The back of a sintering furnace's hot chamber is closed by two equal insulating boards with a 0.4 mm foil between them, and together they should keep the loss through the 330 mm square opening near 2 kW at 1,800 °C. Measured from the chamber's axis and front edge, the side walls' boards end at 430 mm and the casing's back plate stands at 490.4 mm; the casing is 456.8 mm square inside, with corners of 2 mm radius. A binder outlet nozzle, 32 mm in diameter, passes on the axis, and four M8 bolts, 70 mm to each side of it and 70 mm above and below, clamp the boards between a hot-face liner and the back plate; the gas is vacuum, nitrogen or argon with binder vapour, and 40 boards are needed a year.

Two boards share 60 mm, so each is 30 mm thick, routed from rigid graphite felt of 0.2 g/cm³. With 0.6 W/mK assumed in dense nitrogen, the pair loses 0.33 x 0.33 x 0.6 x 1,750 / 0.06 = 1.9 kW; a single board would lose 3.8 kW. The felt's conductivity is still to be tested.

The outline is a 456.8 mm square that fills the casing, with its corners rounded to 2 mm like the casing's bends, since sharp ones would catch there. It also covers the rear ends of the side walls' boards, so their end joints do not open onto the steel back plate.

The centre hole is 32 mm, the same as the nozzle's body, to leave binder vapour no gap beside it. Four holes of 8.5 mm pass the M8 bolts. One face has a 1.5 mm bevel round its edge. The hole pattern is symmetrical, so one piece serves in both places.

CAD program (build123d, mm):

```python
"""Rear felt, centred on the chamber's axis; z runs through its thickness from the bevelled face, not from the chamber's front edge."""

from build123d import *

BEND_R = 2
ZONE_HALF = 165
FELT = 30
FELT_LEAD = 1.5
LINER = 3
FOIL = 0.4
INNER_HALF = ZONE_HALF + LINER                  # from the axis to the hot faces of the side walls' inner and outer boards
OUTER_HALF = INNER_HALF + FELT + FOIL
CASING_HALF = OUTER_HALF + FELT                 # inside the sheet
FELT_HOLE = 8.5
END_BOLT = 70
END_BOLTS = [(u, v) for u in (-END_BOLT, END_BOLT) for v in (-END_BOLT, END_BOLT)]
DEWAX_BODY = 32
Z = Vector(0, 0, 1)
ORIGIN, CUT = Vector(0, 0, 0), Mode.SUBTRACT
STANDING = (Align.CENTER, Align.CENTER, Align.MIN)


def rod(d, start, along, length, mode=Mode.ADD):
    with Locations(Plane(origin=start, z_dir=along)):
        Cylinder(d / 2, length, align=STANDING, mode=mode)


def holes(d, places, along, depth):
    with Locations(*(Plane(origin=p, z_dir=along) for p in places)):
        Cylinder(d / 2, depth, align=STANDING, mode=CUT)


def rounded(width, height, radius):
    with BuildSketch(mode=Mode.PRIVATE) as sketch:
        RectangleRounded(width, height, radius)
    return sketch.sketch


def prism(sketch, plane, start, end, mode=Mode.ADD):
    """The sketch, laid on the plane and extruded between two heights over it."""
    extrude(plane.offset(start) * sketch, end - start, dir=plane.z_dir, mode=mode)


side = 2 * CASING_HALF
thick = FELT
lead = FELT_LEAD
outlet = DEWAX_BODY

with BuildPart() as part:
    prism(rounded(side, side, BEND_R), Plane.XY, 0, thick)
    if lead:
        chamfer(part.edges().group_by(Axis.Z)[0], lead)
    holes(FELT_HOLE, END_BOLTS, Z, thick)
    if outlet:
        rod(outlet, ORIGIN, Z, thick, CUT)

result = part.part
```
